This part carries a crawler's wheel on its axle and stands it off from the hull, in sewage and grit. Distances run outwards from the centre plane.

- Axle: 15 mm, ending at 125, with a 5 x 5 x 25 key centred at 94.
- Wheel: seats at 125. Its recess of 47 mm reaches back to 123. Three M5 screws, reaching 11 mm in, and three 5 mm dowels alternate every 60° on a 35 mm circle.
- Bearing housing, standing still: flange face at 57, with four M4 screw heads on a 46 mm circle that stand out to 59.2, then a 36 mm snout that ends at 77 with the shaft seals in it. Coarse grit must be kept off them, and water must not stay trapped there.
- A lift arm passes 28 mm from the axle's centre.
- Torque 16 N m; 250 N on the wheel.
- 800 a year.

The seals decide the inner end. A 38 mm bore reaches back over the snout to 61, which leaves 1.8 mm to the flange's screw heads. It has 1 mm of gap all round and 2 mm at its end, so grit meets a narrow turning passage before the seals. Two 4 mm holes through the skirt at 68 let water drain as the wheel turns.

From 79 outwards the bore is 15 mm with a broached keyway. At 16 N m the key's flank carries 2,130 N on 20 x 2 mm, or 53 MPa.

The outside is a plain cylinder of just under 47 mm. It centres the wheel in its recess and stays clear of the lift arm. The M5 threads are 12.5 mm deep, and the dowels are pressed 8.5 mm deep to take the torque off the screws.

Stainless 303 turns well. Its sulphur makes it pit sooner in sewage than 304 does, which walls of over 3 mm can bear if the crawler is rinsed after use. The piece weighs about 0.65 kg, which is heavy, but weight this low on a wheel adds grip.

The part in OpenSCAD (millimetres):

```openscad
// Wheel spacer.

$fn = 96;

PITCH = 0.8;  // M5, ISO 261 coarse
LEAD_IN = 0.5;
DOWEL_GRIP = 0.02;
AXLE_BEARING_D = 15;
AXLE_END = 125;
WHEEL_KEY = 5;
SPACER_D = 47;
SPACER_IN = 61;
LABYRINTH_D = 38;
LABYRINTH_END = 79;
DRAIN_D = 4;
DRAIN_AT = 68;
HUB_SCREW_R = 17.5;
HUB_DOWEL = 5;
KEY_DEPTH = 3.0;  // DIN 6885, in the shaft
eps = 0.01;

module ring_of(r, count, start = 0) {
    for (k = [0 : count - 1])
        rotate([0, 0, start + 360 * k / count])
            translate([r, 0, 0])
                children();
}

// A hole down from the origin.
module drill(d, depth) {
    translate([0, 0, -depth])
        cylinder(d = d, h = depth + eps);
}

// A blind thread, with two pitches of drilled hole under it.
module tap(d, depth, pitch) {
    drill(d - pitch, depth + 2 * pitch);
    drill(d, depth);
}

function keyway_top(d, width) = d / 2 + width - KEY_DEPTH + 0.2;

// A keyway through a hub, on its -x side.
module keyway(d, width) {
    top = keyway_top(d, width);
    translate([-top, -width / 2, -200])
        cube([top, width, 400]);
}

r = SPACER_D / 2 - 0.02;
bore = AXLE_BEARING_D / 2;
labyrinth = LABYRINTH_D / 2;

difference() {
    rotate_extrude()
        polygon([
            [labyrinth, SPACER_IN + LEAD_IN],
            [labyrinth + LEAD_IN, SPACER_IN],
            [r - 1, SPACER_IN],
            [r, SPACER_IN + 1],
            [r, AXLE_END - LEAD_IN],
            [r - LEAD_IN, AXLE_END],
            [bore, AXLE_END],
            [bore, LABYRINTH_END + LEAD_IN],
            [bore + LEAD_IN, LABYRINTH_END],
            [labyrinth, LABYRINTH_END]
        ]);

    keyway(AXLE_BEARING_D, WHEEL_KEY);

    translate([0, 0, AXLE_END]) {
        ring_of(HUB_SCREW_R, 3, 90)
            tap(5, 12.5, PITCH);
        ring_of(HUB_SCREW_R, 3, 30)
            drill(HUB_DOWEL - DOWEL_GRIP, 9);
    }

    translate([0, SPACER_D / 2, DRAIN_AT])
        rotate([-90, 0, 0])
            drill(DRAIN_D, SPACER_D);
}
```
